A camera head of about 2 kg stands on a plate at the top of a square mast. Its weight acts some 60 mm ahead of the mast's middle, and on kerbs I reckon with five times that weight, so about 6 Nm tip the plate forward. Design the stiffener for the corner under the plate; a pair goes on each mast.

The mast is 35 mm square aluminium tube with 3 mm walls. The plate is aluminium, 8 mm thick, welded on top, and stands out 30.5 mm past the mast's front face. A screw of the camera head comes up through the plate on the centre line, 12.5 mm ahead of that face. Its head is 9.5 mm across and a key must reach it from below. The front face below is free for 140 mm.

The mast lives outdoors. 60 a year.

The screw on the centre line decides the layout: two thin webs at the mast's edges leave the middle open for the key. Each is 4 mm thick and stands in line with a side wall of the tube, so the load goes into that wall and not into the middle of the front face. Between them are 27 mm for a 9.5 mm screw head.

The web runs 24 mm out under the plate and 70 mm down the mast. It stops 6.5 mm short of the plate's front edge, which leaves room for the weld to go round its end. Both tips are cut off 4 mm wide, as a sharp point would melt away under the torch.

It is 6061 aluminium, laser cut, and fits either side. The paint goes on after welding.

The inner corner is cut off at 45 degrees, 5 mm along each edge, as the seam between plate and mast runs through just that corner. With a 3 mm seam, a square-cornered web pushed up against the plate would stand 3 mm off the mast. This one clears the seam by 1.4 mm and lies against both, so it goes straight from the laser to the welder.

CAD program (CadQuery, mm):

```python
"""Mast gusset."""

import cadquery as cq

MAST_GUSSET = (24, 70, 4)
SEAM_ROOM = 5  # cut off the inner corner along both edges, clear of the seam between plate and mast

reach, height, t = MAST_GUSSET
result = (
    cq.Workplane("XY")
    .polyline([(SEAM_ROOM, 0), (reach, 0), (reach, -t), (t, -height), (0, -height), (0, -SEAM_ROOM)])
    .close()
    .extrude(t)
)
```
